Each terminal of a 63 A circuit breaker has a rising clamp that squeezes the wire up against a fixed copper plate. This is the moving part of that clamp. Heights are in mm from the plate's underside.

- The plate, 8.2 wide and 1.5 thick, passes through the part along the wire.
- An M5 x 0.8 screw stands on the plate. Its head, underside at 13.1, cannot rise, so turning the screw must draw this part upward.
- It takes copper wire up to 25 mm², about 6.5 across, and grips a comb pin 4 x 1.5.
- Tightening torque is 2 N m. The part must not turn with the screw.
- It slides in a pocket 9.5 long along the wire and 13.4 wide between guides, with its floor at −9.2.
- Indoor use, for the life of the breaker.
- A breaker has two, which makes 4 million a year.

At 2 N m an M5 screw pulls with about 2/(0.2 x 0.005) = 2000 N, and a cheap strip part has to hold that in its thread. I fold a 9 mm wide, 2 mm thick strip of DC01 into a ring, with the top doubled. The two layers give 4 mm of thread, or five turns; one layer would give half. The hole is made after folding, so the thread runs on from layer to layer.

The inside is 9.0 mm wide, for the 8.2 mm plate, and 8.9 mm high. Fully lowered it opens 7.0 mm for the wire. It rises 6.3 mm and closes to 0.7 mm, less than the comb pin.

The walls are no thicker than the floor, so they hold its ends only in part. A wire at mid-floor bends the floor with about 2000 x 11 x 3/16 = 4100 N mm, so 6 x 4100/(9 x 2²) = 680 MPa. Soft DC01 would yield, so the cage is case-hardened, then zinc-plated.

Its outside is 13.0 mm wide. The guides leave 0.4 mm, enough to slide but not to turn.

CAD program (OpenSCAD, mm):

```openscad
// Cage. The origin is on the screw's axis, at the middle of the floor's thickness:
// 8 mm below the plate's underside when the cage is fully lowered. The wire runs along y.

$fn = 96;

CAGE_T = 2;
CAGE_R = 1;
CAGE_L = 9;
CAGE_HALF = 5.5;
CAGE_H = 10.9;

CAGE_TOP = CAGE_H + CAGE_T + 0.05;
CAGE_PATH = [
    [3.7, CAGE_H], [-CAGE_HALF, CAGE_H], [-CAGE_HALF, 0],
    [CAGE_HALF, 0], [CAGE_HALF, CAGE_TOP], [-4.5, CAGE_TOP]
];

function direction(a, b) = (b - a) / norm(b - a);
function left(u) = [-u.y, u.x];
function reverse(points) = [for (i = [len(points) - 1 : -1 : 0]) points[i]];

// One side of a strip whose corners all turn left by 90 degrees:
// mid is the bend radius of the centre line, r that of this side.
function side(path, mid, r) =
    let (n = len(path) - 1, steps = $fn / 4)
    [
        path[0] + (mid - r) * left(direction(path[0], path[1])),
        for (i = [1 : n - 1])
            let (
                u = direction(path[i - 1], path[i]),
                v = direction(path[i], path[i + 1]),
                centre = path[i] + mid * (v - u)
            )
            for (k = [0 : steps])
                let (a = 90 * k / steps)
                centre + r * (sin(a) * u - cos(a) * v),
        path[n] + (mid - r) * left(direction(path[n - 1], path[n]))
    ];

// Extrudes a strip that is bent along a centre line, with inner radius r.
module strip(path, t, r, y0, y1) {
    translate([0, y1, 0])
        rotate([90, 0, 0])
            linear_extrude(height = y1 - y0)
                polygon(concat(
                    side(path, r + t / 2, r + t),
                    reverse(side(path, r + t / 2, r))
                ));
}

module cage() {
    difference() {
        strip(CAGE_PATH, CAGE_T, CAGE_R, -CAGE_L / 2, CAGE_L / 2);
        translate([0, 0, CAGE_H])
            cylinder(r = 2.5, h = 4 * CAGE_T, center = true);  // M5 through both layers, as high as a nut
    }
}

cage();
```
